A leg of a small biped has two posts, one at each end of a servo. Above the servo nothing joins them. This part ties them together on the leg's outer side.

What it must do:
- Span both posts. Each is 6 mm thick, with a 23 mm gap between, and their outer edges are flush.
- Leave the pivot nuts visible from the side. They lie between the posts at heights of 20.5 and 47 mm, and their corners reach 3.2 mm from the centre.
- Carry about 15 N of shear along the posts, when someone pushes the robot's battery pack.
- Go on last, after the nuts are tight. It need not come off again.
- 100 a year.

Two nuts leave a band 20.1 mm high between their corners. A plain strip 9 mm high fits in it with room to spare, so all the nuts can still be seen.

The length is the posts and their gap, 6 + 23 + 6 = 35 mm, so the ends finish flush. Each end has 6 × 9 = 54 mm² for cement, and needs no holes or screws.

Laser-cut 3 mm acrylic is enough. The 15 N shear acts over half the gap, so the bending stress where the strip leaves a post is 15 × 11.5 / (3 × 9² / 6) = 4.3 MPa.

The rectangle is the same either way up and either way round, so it fits both legs and can't be put on wrongly.

The part in CadQuery (millimetres):

```python
"""Brace."""

import cadquery as cq

THIN, THICK = 3, 6
SERVO_L = 22.8
SERVO_AXIS = 6.1  # from the output to the near end
UPRIGHT_GAP = 0.1  # to the servo's case
BRACE_H = 9
X_FRONT = SERVO_AXIS - SERVO_L - UPRIGHT_GAP - THICK  # front faces of the uprights
X_REAR = SERVO_AXIS + UPRIGHT_GAP
LEG_L = X_REAR + THICK - X_FRONT

result = cq.Workplane("XY").rect(LEG_L, BRACE_H).extrude(THIN)
```
